Two upright plates form the crosspiece of a wire bow, with a boom passing through them. This block joins the plates on the boom's near side. A block on the far side does the gripping.

Datum: the boom's axis, midway between the plates; x along the boom, y toward the near side, z up. The plates' inner faces are at x = ±50. Each has countersunk holes for M8 screws at y = 56, z = ±46, and the screws reach 20 mm past the inner face. The plates end at z = −67 and +77.

The boom is an octagon, 80 mm across flats. Two M8 cap screws at x = 10 and −20 pull it toward the far block. Their 24 mm washers must bear on the boom itself, at y = 40, and a key must reach them from the near side. The boom's width varies, so this block may not touch it.

A 200 N snag on the wire, 940 mm up, twists the crosspiece by 190 N m. We build 100 a year.

The block is a spacer with threads that has to leave the boom alone. At this volume I mill it from a 6061-T6 block, 100 mm long to fill the gap between the plates.

Its section is a shallow C round the boom, 124 mm high, with its outer face at y = 72. The flat inside stands 1.6 mm off the boom, and the slopes stand further off, so a wide boom still seats on the far block only.

Two 26 mm holes go right through at x = 10 and −20. The 24 mm washers and the screw heads pass through them to the boom, and 4 mm of metal stays between the holes.

Each end has two M8 threads, 22 mm deep for 20 mm of screw, with 16 mm from their centres to the nearest faces. The snag's 190 N m, over plates 110 mm apart, is 1.7 kN of shear at each plate. It goes to the boom through the far block, as this one touches only the plates. Even if the two M8 screws at each end of this block had to carry it all, that is 0.9 kN a screw, which they hold easily.

CAD program (CadQuery, mm):

```python
"""Near clamp block. x and y are the brief's, but z = 0 lies 160 below the boom's axis."""

import math
import cadquery as cq

BASE_Z = 120
PITCH = {8: 1.25}

BOOM_FLATS = 80
BOOM_Z = BASE_Z + BOOM_FLATS / 2
CLAMP_BOLTS = (10, -20)
BOW_HALF, CROSS_PLATE, BOOM_PLAY = 60, 10, 1.6
BOW_INSIDE = BOW_HALF - CROSS_PLATE
CLAMP_Y, CLAMP_HALF = 72, 62
SCREW_D, SCREW_LENGTH = 8, 30
SCREW_Y, SCREW_Z = 56, (BOOM_Z + 46, BOOM_Z - 46)
CLAMP_WASHER = (8.4, 24, 2)

CLAMP_SIDE = BOOM_FLATS / 2 * math.tan(math.pi / 8)
NEAR_CLAMP_OUTLINE = [
    (CLAMP_Y, CLAMP_HALF),
    (22, CLAMP_HALF),
    (22, CLAMP_SIDE + 23),
    (BOOM_FLATS / 2 + BOOM_PLAY, CLAMP_SIDE + 5),
    (BOOM_FLATS / 2 + BOOM_PLAY, -CLAMP_SIDE - 5),
    (22, -CLAMP_SIDE - 23),
    (22, -CLAMP_HALF),
    (CLAMP_Y, -CLAMP_HALF),
]

block = (
    cq.Workplane("YZ", origin=(0, 0, BOOM_Z))
    .polyline(NEAR_CLAMP_OUTLINE)
    .close()
    .extrude(BOW_INSIDE, both=True)
    .edges("|X")
    .filter(lambda e: abs(e.Center().y - BOOM_FLATS / 2 - BOOM_PLAY) < 0.01)
    .fillet(11)
)

# seats for the clamp bolts' washers
seats = (
    cq.Workplane("XZ", origin=(0, CLAMP_Y, BOOM_Z))
    .pushPoints([(u, 0) for u in CLAMP_BOLTS])
    .circle((CLAMP_WASHER[1] + 2) / 2)
    .extrude(CLAMP_Y - BOOM_FLATS / 2)
)
block = block.cut(seats)

# blind tapped holes for the cross plates' screws
pitch = PITCH[SCREW_D]
depth = math.ceil(SCREW_LENGTH - CROSS_PLATE + 1.5 * pitch)
deep = depth + 2 * pitch
core = (SCREW_D - pitch) / 2
tap = (
    cq.Workplane("XY")
    .polyline([
        (BOW_INSIDE, 0),
        (BOW_INSIDE, SCREW_D / 2),
        (BOW_INSIDE - depth, SCREW_D / 2),
        (BOW_INSIDE - depth, core),
        (BOW_INSIDE - deep, core),
        (BOW_INSIDE - deep - core * math.tan(math.radians(20)), 0),
    ])
    .close()
    .revolve(360, (0, 0, 0), (1, 0, 0))
)
for z in SCREW_Z:
    hole = tap.translate((0, SCREW_Y, z))
    block = block.cut(hole).cut(hole.mirror("YZ"))

result = block
```
